The deck of a spin coater stands a little above its housing, which leaves a shadow groove round the machine. This part carries the deck at that height.

- Datum: x right and y back from the spindle axis.
- Housing below and deck above: level steel flanges, to be held 5 mm apart. They reach inward to x ±168 and y 139 behind, and to y −178.5 in front.
- A sponge gasket lies round the outside, its inner edge at x ±182, y −193 and 153. It is 7 mm thick when free, and the 5 mm gap sets its squeeze.
- M4 screws pass from deck to housing at (±176, −139), (±176, 0), (±176, 139) and (±82, 147).
- Wires and tubes are connected through the middle, so nothing may reach inside the flanges.
- Load: up to 123 N from above, besides the screws.
- The machine weighs 18.6 kg, and its limit is 25 kg.
- Solvent vapour, 15 to 35 °C.
- Quantity: 150 a year.

The thickness is the whole function: it sets the groove and the gasket's squeeze. Sheet of 5 mm has it already, so the ring needs only a laser cut.

- **Material:** acetal stands the solvents and needs no coating. The ring has about 15,900 mm² of face, and weighs 15,900 × 5 × 1.41 / 10⁶ = 0.11 kg; in steel it would be 0.62 kg. The load from above presses with only 123 / 15,900 = 0.008 MPa.
- **Outside:** 363.4 x 345.4 mm leaves 0.3 mm to the gasket, so that the ring drops in beside it.
- **Inside:** 337 x 325 mm keeps the ring on the flanges and the middle open; only in the two rounded rear corners does it reach up to 1.4 mm past them.
- **Bands:** 13.2 mm at the sides and 12.7 behind, where the screws pass. The front has no screws, and 7.7 mm is enough.
- **Holes:** eight of 4.5 mm for M4. The screws clamp the ring directly, so the flanges cannot bend together there.

The model, in FreeCAD:

```python
"""Groove spacer. Carries the deck on the housing, inside the gasket, and sets its squeeze"""

import FreeCAD as App
import Part
from FreeCAD import Vector


def both_sides(points):
    """Places on the right, then their mirror images."""
    return [(side * x, y) for side in (1, -1) for x, y in points]


CLEAR = {2.5: 2.9, 3: 3.4, 4: 4.5, 5: 5.5, 6: 6.6, 8: 9.0}
PANEL_PLAY = 0.3
WIDTH, BACK_Y = 380, 161
GROOVE, GROOVE_DEPTH, GROOVE_FRONT_Y = 5, 3, -198
SPACER_OPENING, SPACER_OPENING_Y, OPENING_R = (337, 325), -22.5, 6
GROOVE_GASKET_W = 5
SPACER_R = 2
RAIL_SCREW_Y = 139
DECK_SCREW_X, BACK_DECK_SCREW = 176, (82, 147)
RIGHT_DECK_SCREWS = [*((DECK_SCREW_X, y) for y in (-RAIL_SCREW_Y, 0, RAIL_SCREW_Y)), BACK_DECK_SCREW]
DECK_SCREWS = both_sides(RIGHT_DECK_SCREWS)


def rounded(size, radius, at=(0, 0)):
    """The face of a rectangle with round corners."""
    x, y = size[0] / 2 - radius, size[1] / 2 - radius
    corners = [(x, y, 0), (-x, y, 90), (-x, -y, 180), (x, -y, 270)]
    arcs = [
        Part.makeCircle(radius, Vector(at[0] + cx, at[1] + cy, 0), Vector(0, 0, 1), angle, angle + 90)
        for cx, cy, angle in corners
    ]
    edges = []
    for i, arc in enumerate(arcs):
        edges += [Part.makeLine(arcs[i - 1].Vertexes[-1].Point, arc.Vertexes[0].Point), arc]
    return Part.Face(Part.Wire(edges))


def holes(points, diameter, depth):
    """Cylinders to cut, upwards from the XY plane."""
    return [Part.makeCylinder(diameter / 2, depth, Vector(x, y, 0)) for x, y in points]


def groove_plan(inset, radius):
    """The outline of the groove's floor, or one so far inside it."""
    back = BACK_Y - GROOVE_DEPTH
    return rounded((WIDTH - 2 * (GROOVE_DEPTH + inset), back - GROOVE_FRONT_Y - 2 * inset), radius, (0, (back + GROOVE_FRONT_Y) / 2))


part = groove_plan(GROOVE_GASKET_W + PANEL_PLAY, SPACER_R).extrude(Vector(0, 0, GROOVE))
opening = rounded(SPACER_OPENING, OPENING_R, (0, SPACER_OPENING_Y)).extrude(Vector(0, 0, GROOVE))
part = part.cut([opening, *holes(DECK_SCREWS, CLEAR[4], GROOVE)])

result = part
Part.show(result)
```
